Over the right armrest of a massage chair, a padded roof covers the user's forearm and hand, open toward the seat and closed at the front; 2,000 are needed a year. In x rearward from the base's front and height above the floor, the armrest's top falls from 636 mm at x = −26 to 603 mm at x = 300, and the roof must leave at least 120 mm there for the arm and two air pads. Inside the roof lies a steel plate of 230 × 77 × 3 mm, its underside centred at (305, 754) and rising 5 degrees rearward, on two bars 25 mm wide and 6 mm thick that lie under it 90 mm before and behind its centre; plate and bars run in from an outer wall, to 78 and 66 mm from it, and 2 mm leather covers the whole.

The steel takes the push of the arm and air pad, so this piece only has to hide it softly and shape the opening. It is moulded foam with one side profile, 98 mm deep from the outer wall; with its leather it is 100 mm. That reaches 20 mm past the plate's inner edge, where a wrist could otherwise strike steel.

Seen from the side, it is a roof that turns down into a nose. The nose stands on the armrest's top and closes the front. At x = 300 the leather's underside is at 734 mm, which leaves 131 mm over the armrest.

Slots open toward the outer wall take the plate and its bars, with up to 0.5 mm to spare, so the foam slides on sideways. Between 10 and 15 mm of foam remains above the plate and 11 mm below the bars.

The edge toward the user is rounded, and the long curves of the roof let the leather lie without folds.

The model, in FreeCAD:

```python
"""Roof foam right. x runs rearward from the base's front, y up from the floor, and z from the outer wall toward the seat."""

import FreeCAD as App
import Part
from FreeCAD import Vector
import math

HIDE = 2
CAP_Y = 396  # from the chair's middle to the outer wall
CAP_ROOF = [(-26, 635, 16), (-35, 706, 58), (130, 752, 600), (452, 788, 18), (450, 746, 16), (170, 724, 500), (72, 684, 22), (96, 622.5, 15)]
CAP_DEPTH, CAP_EDGE = 100, 13
SHEET = 3
TAB = 6
ROOF_AT, ROOF_SLOPE, ROOF_HALF, ROOF_INNER, CAP_BARS, BAR_W = (305, 754), 5, 115, 318, (-90, 90), 25
CAP_BAR_TIP = 330


def way(degrees):
    return Vector(math.cos(math.radians(degrees)), math.sin(math.radians(degrees)), 0)


def bends(corners, inset=0.0):
    """Each corner (x, y, radius) of a polygon, counter-clockwise and moved in by inset, as (centre, radius, first heading, turn).
    Radii shrink where two neighbours need more than their side gives; a hollow corner's radius is negative."""
    spots, n = [Vector(x, y, 0) for x, y, _ in corners], len(corners)
    sides = [spots[(k + 1) % n] - spots[k] for k in range(n)]
    headings = [math.degrees(math.atan2(s.y, s.x)) for s in sides]
    turns = [(headings[k] - headings[k - 1] + 180) % 360 - 180 for k in range(n)]
    tangents = [math.tan(math.radians(t / 2)) for t in turns]
    needs = [corners[k][2] * abs(tangents[k]) for k in range(n)]
    shares = [min(1, 0.94 * sides[k].Length / (needs[k] + needs[(k + 1) % n])) for k in range(n)]
    out = []
    for k in range(n):
        radius = math.copysign(corners[k][2] * min(shares[k], shares[k - 1]), turns[k])
        left = radius - inset
        normal, ahead = way(headings[k - 1] + 90), way(headings[k - 1])
        out.append((spots[k] - ahead * (radius * tangents[k]) + normal * radius, left, headings[k - 1], turns[k]))
    return out


def outline(corners, inset=0.0):
    """The face inside a polygon with rounded corners."""
    arcs = [[centre + way(heading + turn * f - 90) * radius for f in (0, 0.5, 1)] for centre, radius, heading, turn in bends(corners, inset)]
    edges = []
    for arc, after in zip(arcs, arcs[1:] + arcs[:1]):
        edges.append(Part.Arc(*arc).toShape())
        edges.append(Part.LineSegment(arc[2], after[0]).toShape())
    return Part.Face(Part.Wire(edges))


def cushion():
    """The pad's solid, HIDE below its outer face: wall and rounded edge."""
    top = CAP_DEPTH - HIDE
    slab = outline(CAP_ROOF[::-1], HIDE).extrude(Vector(0, 0, top))
    return slab.makeFillet(CAP_EDGE - HIDE, [e for e in slab.Edges if e.CenterOfMass.z > top - 0.1])


ROOF = App.Placement(Vector(ROOF_AT[0], ROOF_AT[1], 0), App.Rotation(Vector(0, 0, 1), ROOF_SLOPE))


def under_roof(x0, x1, y0, y1, z0, z1):
    """A box along the sloping roof."""
    box = Part.makeBox(x1 - x0, y1 - y0, z1 - z0, Vector(x0, y0, z0))
    return box.transformed(ROOF.toMatrix())


def make_roof_foam_right():
    foam = cushion()
    bars = [under_roof(x - BAR_W / 2 - 0.5, x + BAR_W / 2 + 0.5, -TAB - 0.3, 1, -1, CAP_Y - CAP_BAR_TIP + 0.5) for x in CAP_BARS]
    sheet = under_roof(-ROOF_HALF - 0.5, ROOF_HALF + 0.5, -0.3, SHEET, -1, CAP_Y - ROOF_INNER + 0.5)
    for recess in [sheet, *bars]:
        foam = foam.cut(recess)
    return foam


result = make_roof_foam_right()
Part.show(result)
```
